- Carries five contacts of a lighting tap-off connector and guides them into the trunking's outlet. IP55; 100,000 a year.
- Datum: outlet face, square end, centre line.
- Contacts: two at 25 mm, 7.5 mm either side; three at 43.5 mm, on the centre line and 15 mm either side. Forks are up to 5.2 mm wide and reach 19.2 mm into the outlet, earth 21.7 mm. Their 1.8 mm conductors run lengthwise, 15 mm deep.
- Outlet opening: 24 mm wide from 22 to 35 mm, 39 mm wide to 49 mm, 26 mm deep.
- Two latch legs, 3.4 mm thick, pass 17.5 mm either side, between 19.5 and 29.7 mm.
- Cover: screws at 64 mm, 13.4 mm either side; lugs at the square end, 16.8 mm either side.
- Carriers: an insulating hood over each contact, with a 4 mm wide clip through the floor at each end, 8.9 mm from the contact's place toward the square end and 6.7 mm toward the cable.
- Housing seal: a rubber loop 3.2 mm wide between rim and cover. Outlet gasket: a sponge ring of 4 x 4 mm section on the base's back, round the outlet opening, squeezed to 2.4 mm.
- Cable axis 19.9 mm up, with an M20 x 1.5 nut, a 16 mm clamping collar and a 15 mm seal flange.
- A 60 N tug at the nut, away from the outlet.
- Glow wire 960 °C.

The base holds live metal and must keep five jaws in line, so I mould it in PBT-GF30 V0.

Each jaw gets its own tower, 8.2 mm wide with walls of about 1.2 mm. A 2.2 mm slot in the end admits the conductor, and a 0.8 mm chamfer leads the tower in. The earth tower is 2.5 mm longer.

The tub narrows to 30.5 mm between the latch legs, so they stay outside the sealed room. Its rim steps in to a 1.1 mm tongue for a seal.

At the square end the floor turns down into a heel. It stands on the outlet and takes the reaction when the cable is tugged. Two barbed posts there catch the cover's lugs.

One slide cores the gland's tube, which steps down from the collar's seat to the seal's. Four teeth on the collar's seat stop it turning. The tube keeps only about 0.8 mm under the thread.

The model, in CadQuery:

```python
"""Base.

X runs from the square end to the gland, Y across from the centre line, and Z away from the outlet, whose face lies at Z = 1.6.
"""

import cadquery as cq
from math import radians, sqrt, tan

DRAFT, FINE_DRAFT, SHUT_DRAFT = 1, 0.6, 3
WALL = 1.8
SEAM = 0.2
WIDTH = 60
WIDEST_X = 24.5
END_WIDTH = 59
FLANK_R = 80
PANEL_TOP = 39.5
AXIS_Z, NECK_R, NECK_START, NECK_END = 21.5, 12.3, 50, 89
SCOOP_DEPTH = 2.2
LUG_Y = 16.8
LUG_WIDTH = 3.2
LUG_Z = 8.3
LUGS = (-LUG_Y, LUG_Y)
SEAT_Z, FLOOR_Z = 4, 6
FLANGE_X, FLANGE_WIDTH, FLANGE_R, SLIT_Y, SLIT_WIDTH = (-1.2, 3), 54, 0.6, 5.6, 1.3
TUB_INSET, RIM_WALL, RIM_Z, LAND_Z = 2.4, 2.1, 22.8, AXIS_Z - SEAM
BAY_X, BAY_WIDTH, BAY_R, SHOULDER_X = 13.2, 30.5, 3.3, 31  # sealed bay between the lock's legs
KEEL, BELLY_X = [(56, SEAT_Z), (82, 16)], 62  # the back rises to the neck
SCREWS, SCREW_SEAT_Z, SCREW_ROOM, SCREW_HOLE = [(64, y) for y in (-13.4, 13.4)], 16.4, 8, 3.3
BARB_ROOT, BARB, BARB_HEIGHT, POST_WIDTH, POST_X = 2.1, 0.7, 2.8, 2.6, (6.5, 9.5)
WEB, WEB_THICK, WEB_TOP = [(8, LUG_Y), (15, 13.5)], 1.4, 16
SEAL = 2.4
SQUEEZE = 0.6
SEAL_LIP = 1
KERB_HEIGHT = 1.5
KERB, KERB_R, KERB_WALL = [(15.5, 11.7), (34, 11.7), (34, 19.2), (50.8, 19.2)], 2.2, 1.4
ARCH_R = NECK_R - WALL - SEAL + SQUEEZE
OUTLET_Z = 1.6
LANE = 7.5
PIVOT_X = 20.5
LEG_Y = 17.4
LEG_THICK = 3.4
FLOOR_SLOT = (19.5, 29.7)
ROWS, EARTH_LEAD = (25, 43.5), 2.5
LIVE = [(ROWS[0], LANE), (ROWS[0], -LANE), (ROWS[1], 0), (ROWS[1], -2 * LANE)]
EARTH = (ROWS[1], 2 * LANE)
POLES = [*((place, 0) for place in LIVE), (EARTH, EARTH_LEAD)]
STRIP = 1.21
POCKET_X, POCKET_WIDTH, SEAT_END, SEAT_WIDTH, SEAT_HEIGHT = (-0.4, 3.6), 5.8, 4.9, 8.2, 3
TOWER_X, TOWER_WIDTH, TOWER_END, TOWER_FLOOR, TOWER_LEAD_IN, SLOT_WIDTH, SLOT_DEPTH = (-1.8, 5), 8.2, -19.5, 1.5, 0.8, 2.2, 8.2
CARRIER_X = (-8.9, 6.7)
CARRIER_WALL = 1.1
CLIP_WIDTH = 4
CLIP_FLEX = 0.55
CLIP_PLAY = 0.05
THREAD_D = 20
THREAD_X = 91.2
THREAD_END = 102.5
RELIEF_D = 18.2
CABLE_D, SLEEVE_X, SLEEVE_BORE, COLLAR_X, COLLAR_BORE = 11, 89.5, 14.3, 92, 16.2
KEYS = 4
KEY_WIDTH = 1.8
KEY_HEIGHT = 1


def prism(x0, x1, width, z0, z1, angle=DRAFT, y=0):
    """A rectangle, true at z0, drawn up or down to z1; it narrows on the way by the draft angle."""
    if angle < 0:
        spread = abs(z1 - z0) * tan(radians(-angle))
        return prism(x0 - spread, x1 + spread, width + 2 * spread, z1, z0, -angle, y)
    return cq.Workplane(origin=((x0 + x1) / 2, y, z0)).rect(x1 - x0, width).extrude(z1 - z0, taper=angle)


def slot(start, end, width, z):
    """The outline of a slot between two centres, on the level z."""
    (x0, y0), (x1, y1) = start, end
    along = cq.Vector(x1 - x0, y1 - y0, 0)
    plane = cq.Plane(((x0 + x1) / 2, (y0 + y1) / 2, z), along, (0, 0, 1))
    return cq.Workplane(plane).slot2D(along.Length + width, width)


def slab(profile, width, y=0):
    """A side profile of (x, z) corners, given a width across."""
    return cq.Workplane("XZ", origin=(0, y, 0)).polyline(profile).close().extrude(width / 2, both=True)


def barrel(radius, x0, x1):
    """A cylinder on the gland's axis."""
    return cq.Workplane("YZ", origin=(x0, 0, AXIS_Z)).circle(radius).extrude(x1 - x0)


def cone(r0, r1, x0, x1):
    """A cone on the gland's axis."""
    return cq.Workplane(obj=cq.Solid.makeCone(r0, r1, x1 - x0, cq.Vector(x0, 0, AXIS_Z), cq.Vector(1, 0, 0)))


def outline():
    """The shield's plan, on the seat."""
    front_rise = (WIDTH - END_WIDTH) / 2
    front_r = (WIDEST_X**2 + front_rise**2) / (2 * front_rise)
    tip = WIDEST_X + sqrt(FLANK_R**2 - (FLANK_R - WIDTH / 2) ** 2)

    def arc_point(x, radius):
        return x, WIDTH / 2 - radius + sqrt(radius**2 - (x - WIDEST_X) ** 2)

    front_x, front_y = arc_point(WIDEST_X / 2, front_r)
    flank_x, flank_y = arc_point((WIDEST_X + tip) / 2, FLANK_R)
    return (
        cq.Workplane(origin=(0, 0, SEAT_Z))
        .moveTo(0, END_WIDTH / 2)
        .threePointArc((front_x, front_y), (WIDEST_X, WIDTH / 2))
        .threePointArc((flank_x, flank_y), (tip, 0))
        .threePointArc((flank_x, -flank_y), (WIDEST_X, -WIDTH / 2))
        .threePointArc((front_x, -front_y), (0, -END_WIDTH / 2))
        .close()
    )


def tub(z0, z1, angle=0):
    """The space between the two flanks, with the neck."""
    left, right = [
        cq.Workplane(origin=(WIDEST_X, y, z0)).circle(FLANK_R - TUB_INSET).extrude(z1 - z0, taper=angle)
        for y in (WIDTH / 2 - FLANK_R, FLANK_R - WIDTH / 2)
    ]
    neck = prism(NECK_START, NECK_END, 2 * (NECK_R - TUB_INSET), z0, z1, angle)
    return left.intersect(right).union(neck)


def bay(z0, z1, angle=0, shoulder_angle=0):
    """The sealed chamber starts as a narrow bay and widens at a shoulder."""
    narrow = (
        cq.Workplane(origin=((BAY_X + NECK_START) / 2, 0, z0))
        .rect(NECK_START - BAY_X - 2 * BAY_R, BAY_WIDTH - 2 * BAY_R)
        .offset2D(BAY_R)
        .extrude(z1 - z0, taper=-angle)
    )
    return narrow.union(prism(SHOULDER_X, THREAD_END, 2 * WIDTH, z0, z1, -shoulder_angle))


def screw_notches(z):
    """A slot from each screw out through the flank."""
    return [slot((x, y), (x + 6, y * 1.7), SCREW_ROOM, z) for x, y in SCREWS]


def keel(lift=0):
    """All that lies above the base's back."""
    (x0, z0), (x1, z1) = KEEL
    back = [(x, z + lift) for x, z in ((-5, z0), (x0, z0), (x1, z1), (THREAD_END, z1))]
    return slab([*back, (THREAD_END, PANEL_TOP), (-5, PANEL_TOP)], WIDTH + 20)


def jaw_pocket(lead=0):
    """The room of one jaw; it stays clear of the spread tines."""
    return prism(*POCKET_X, POCKET_WIDTH, FLOOR_Z + SEAT_HEIGHT, TOWER_END - lead + TOWER_FLOOR, FINE_DRAFT)


def conductor_slot(lead=0):
    """The slot in a tower's end that takes the trunking's conductor."""
    return prism(TOWER_X[0] - 1, TOWER_X[1] + 1, SLOT_WIDTH, TOWER_END + SLOT_DEPTH, TOWER_END - lead - 1, -SHUT_DRAFT)


def tower(lead=0):
    return (
        prism(*TOWER_X, TOWER_WIDTH, SEAT_Z, TOWER_END - lead, FINE_DRAFT)
        .cut(conductor_slot(lead))
        .edges("<Z")
        .chamfer(TOWER_LEAD_IN)
    )


def gland_bore():
    """It steps down from the collar's hard seat to the cable seal's, and again to the cable's way."""
    bore = cone(COLLAR_BORE / 2, COLLAR_BORE / 2 + 0.15, COLLAR_X, THREAD_END + 1)
    # teeth on the gland's shoulder that keep the collar from turning with the nut
    key = prism(0, THREAD_D / 2, KEY_WIDTH, 0, KEY_HEIGHT, SHUT_DRAFT)
    for i in range(KEYS):
        bore = bore.cut(
            key.rotate((0, 0, 0), (0, 0, 1), (2 * i + 1) * 180 / KEYS)
            .rotate((0, 0, 0), (0, 1, 0), 90)
            .translate((COLLAR_X, 0, AXIS_Z))
        )
    bore = bore.union(cone(SLEEVE_BORE / 2 - 0.05, SLEEVE_BORE / 2, SLEEVE_X, COLLAR_X + KEY_HEIGHT))
    return bore.union(barrel(CABLE_D / 2 + 0.5, NECK_END - RIM_WALL - 1, SLEEVE_X))


floor = FLOOR_Z - SEAT_Z
chamber = bay(RIM_Z, SEAT_Z, DRAFT, SHUT_DRAFT)

# the rim of the sealed chamber; it passes inside the screws
rim = tub(LAND_Z, RIM_Z).intersect(bay(LAND_Z, RIM_Z))
for notch in screw_notches(LAND_Z):
    rim = rim.cut(notch.extrude(RIM_Z - LAND_Z))
rim_edge = rim.faces(">Z").wires().val()

room_draw = (RIM_Z - SEAT_Z) * tan(radians(FINE_DRAFT))
room_top = rim_edge.offset2D(-RIM_WALL)[0]
room_bottom = rim_edge.offset2D(-RIM_WALL - room_draw)[0].moved(cq.Location((0, 0, SEAT_Z - RIM_Z)))
room = cq.Workplane(obj=cq.Solid.makeLoft([room_top, room_bottom], True)).intersect(
    keel(floor).union(barrel(NECK_R - floor, KEEL[0][0], NECK_END))
)

# the floor under the lock, which ends in the flange
plate = (
    outline()
    .offset2D(-TUB_INSET)
    .extrude(floor)
    .union(prism(*FLANGE_X, FLANGE_WIDTH, SEAT_Z, FLOOR_Z, 0))
    .faces("<X")
    .edges(">Z")
    .fillet(FLANGE_R)
)
# the flange turns down into a heel, which stands on the outlet far behind the hooks and keeps the plug from tipping
plate = plate.union(prism(FLANGE_X[0], FLANGE_X[0] + floor, FLANGE_WIDTH, SEAT_Z, OUTLET_Z))
for side in (-1, 1):
    plate = (
        plate.cut(prism(-5, -SEAM, SLIT_WIDTH, 0, FLOOR_Z, 0, side * SLIT_Y))
        .cut(prism(-5, BARB_ROOT, LUG_WIDTH, 0, FLOOR_Z, 0, side * LUG_Y))
        .cut(prism(*FLOOR_SLOT, LEG_THICK + 0.1, 0, FLOOR_Z, 0, side * (LEG_Y + 0.15)))
    )
plate = plate.cut(chamber)

base = tub(RIM_Z, SEAT_Z, DRAFT).intersect(chamber).intersect(keel())
base = base.union(barrel(NECK_R, BELLY_X, NECK_END).intersect(prism(0, THREAD_END, WIDTH, 0, LAND_Z, 0)))

# the rim steps in to a tongue that the housing seal straddles
tongue = cq.Workplane().add(rim_edge.offset2D(-SEAL_LIP)[0]).toPending().extrude(LAND_Z - RIM_Z)
base = base.cut(prism(0, THREAD_END, WIDTH, LAND_Z, RIM_Z, 0).cut(tongue))

for notch in screw_notches(SCREW_SEAT_Z):
    base = base.cut(notch.extrude(-SCREW_SEAT_Z, taper=-DRAFT))
base = base.cut(
    cq.Workplane(origin=(0, 0, LAND_Z)).pushPoints(SCREWS).circle(SCREW_HOLE / 2).extrude(SCREW_SEAT_Z - LAND_Z)
)
base = base.cut(room)

# end wall, arched for the seal, and the gland's tube with its thread relief
base = (
    base.union(barrel(ARCH_R, NECK_END - RIM_WALL, NECK_END))
    .union(barrel(RELIEF_D / 2, NECK_END, THREAD_X))
    .union(barrel(THREAD_D / 2, THREAD_X, THREAD_END))
    .cut(gland_bore())
    .union(plate)
)

# posts that carry the barbs for the cover
tip, crown = WALL - BARB, LUG_Z + BARB_HEIGHT
barb = [(BARB_ROOT, FLOOR_Z), (BARB_ROOT, LUG_Z), (tip, LUG_Z), (tip, LUG_Z + 0.6), (BARB_ROOT + 0.4, crown)]
post = [(SCOOP_DEPTH + WALL + 0.4, crown), *((x, WEB_TOP) for x in POST_X), (POST_X[1] + 0.4, FLOOR_Z)]
for y in LUGS:
    base = base.union(
        slab(barb + post, 2 * POST_WIDTH, y).intersect(prism(0, PIVOT_X, POST_WIDTH, FLOOR_Z, WEB_TOP, y=y))
    )

# webs tie the posts to the bay against the housing seal's push
for side in (-1, 1):
    start, end = [(x, side * y) for x, y in WEB]
    base = base.union(slot(start, end, WEB_THICK, FLOOR_Z).extrude(WEB_TOP - FLOOR_Z, taper=DRAFT))

# kerb inside the outlet gasket; the plug tips on its heel until the far run lands, which leaves the hooks room to swing in
kerb = (
    cq.Workplane(origin=(0, 0, SEAT_Z))
    .polyline([*((x, -y) for x, y in KERB), *KERB[::-1]])
    .close()
    .extrude(-KERB_HEIGHT)
    .edges("|Z")
    .fillet(KERB_R)
    .faces("|Z")
    .shell(-KERB_WALL)
)
carrier_gaps = (
    cq.Workplane(origin=(sum(CARRIER_X) / 2, 0, SEAT_Z))
    .pushPoints([place for place, _ in POLES])
    .rect(CARRIER_X[1] - CARRIER_X[0] + 2, CLIP_WIDTH + 0.6)
    .extrude(-KERB_HEIGHT)
)
base = base.union(kerb.cut(carrier_gaps))

# a tower for each jaw, a seat that locates contact and carrier, and holes for the carrier's clips
seat = prism(STRIP + 0.1, SEAT_END, SEAT_WIDTH, FLOOR_Z, FLOOR_Z + SEAT_HEIGHT)
for place, lead in POLES:
    spot = (*place, 0)
    base = (
        base.union(tower(lead).translate(spot))
        .union(seat.translate(spot))
        .cut(jaw_pocket(lead).translate(spot))
    )
    for x, out in zip(CARRIER_X, (-1, 1)):
        x0, x1 = sorted((x + out * CLIP_PLAY, x - out * (CARRIER_WALL + CLIP_FLEX)))
        base = base.cut(prism(x0, x1, CLIP_WIDTH + 0.3, SEAT_Z, FLOOR_Z, 0).translate(spot))

result = base
```
